Design the plate that carries the connectors and fan of a lab instrument, behind a 100 x 68 mm window in its side panel. From the window's centre, the panel's M3 studs stand at ±56, ±30 and at 0, ±40. Seen from inside the cabinet, with x to the rear, these have to fit:
a 30 mm fan at -26, 17.5 with M3 screws on a 24 mm square, mounted from outside, and a 6 mm grommet for its lead at -23, -4.5;
a snap-in network socket (17.2 x 15.2 cut-out) at -36, -21 and a snap-in USB socket (17.2 x 11.2) at -3, -23.5, both made for a 2 mm panel;
two M10 air bulkheads at 34, -23 and 34, 16.
Plugs and hoses are pushed in and pulled out daily. We build 60 instruments a year, one plate in each.

Everything here is a hole in a flat sheet, so the plate is laser cut and needs no bend; the holes for the fan's nuts are drilled. The snap-in sockets set the thickness at 2 mm. 5052 aluminium needs no coat indoors, so the cut-outs keep their size; the plate is only tumbled.

At 122 x 90 mm it overlaps the window by 11 mm all round. That puts the stud holes, 3.4 mm wide, 5 mm in from its edges and outside the window. Pushing a plug in loads the nuts on those studs, and pulling it out draws the plate against the panel.

The fan blows through a 24 mm bore. Its four screws go into clinch nuts pressed into 4.2 mm holes, so the fan can be unscrewed from outside; about 2.9 mm of metal is left between those holes and the bore. The bulkheads have 10.3 mm holes.

The model, in CadQuery:

```python
"""Connector plate, seen from inside the cabinet. x runs to the rear from the middle of the cabinet's depth and y up from the bench, so the window's centre is at 48, 80. The face at z = 0 lies against the side panel."""

import cadquery as cq

SIDES = (-1, 1)
WINDOW_AT, WINDOW = (48, 80), (100, 68)
PLATE_RIM, PLATE_T, STUD_RIM = 11, 2, 6
PANEL_STUDS = [(WINDOW_AT[0] + s * (WINDOW[0] / 2 + STUD_RIM), WINDOW_AT[1] + t * 30) for s in SIDES for t in SIDES] + [
    (WINDOW_AT[0], WINDOW_AT[1] + t * (WINDOW[1] / 2 + STUD_RIM)) for t in SIDES]
FAN_AT = (22, 97.5)
FAN_PITCH = 24
FAN_BORE = 24
FAN_SCREWS = [(s * FAN_PITCH / 2, t * FAN_PITCH / 2) for s in SIDES for t in SIDES]
FAN_LEAD_AT, FAN_LEAD_HOLE = (FAN_AT[0] + 3, 75.5), 6
NETWORK_AT, NETWORK_CUT, USB_AT, USB_CUT = (12, 59), (17.2, 15.2), (45, 56.5), (17.2, 11.2)
AIR_IN_AT, AIR_OUT_AT, BULKHEAD_HOLE = (82, 57), (82, 96), 10.3
STANDOFF_D = 4.2
CLEARANCE = {1.6: 1.8, 2: 2.2, 2.5: 2.9, 3: 3.4, 4: 4.5, 5: 5.5}

plate = (
    cq.Workplane("XY")
    .center(*WINDOW_AT)
    .rect(WINDOW[0] + 2 * PLATE_RIM, WINDOW[1] + 2 * PLATE_RIM)
    .extrude(PLATE_T)
    .edges("|Z")
    .fillet(3)
)

round_holes = [
    (PANEL_STUDS, CLEARANCE[3]),
    ([FAN_AT], FAN_BORE),
    ([FAN_LEAD_AT], FAN_LEAD_HOLE),
    ([AIR_IN_AT, AIR_OUT_AT], BULKHEAD_HOLE),
    ([(FAN_AT[0] + x, FAN_AT[1] + y) for x, y in FAN_SCREWS], STANDOFF_D),  # fan nuts
]
for places, diameter in round_holes:
    plate = plate.cut(cq.Workplane("XY").pushPoints(places).circle(diameter / 2).extrude(PLATE_T))

for at, size in ((NETWORK_AT, NETWORK_CUT), (USB_AT, USB_CUT)):
    plate = plate.cut(cq.Workplane("XY").center(*at).rect(*size).extrude(PLATE_T))

result = plate
```
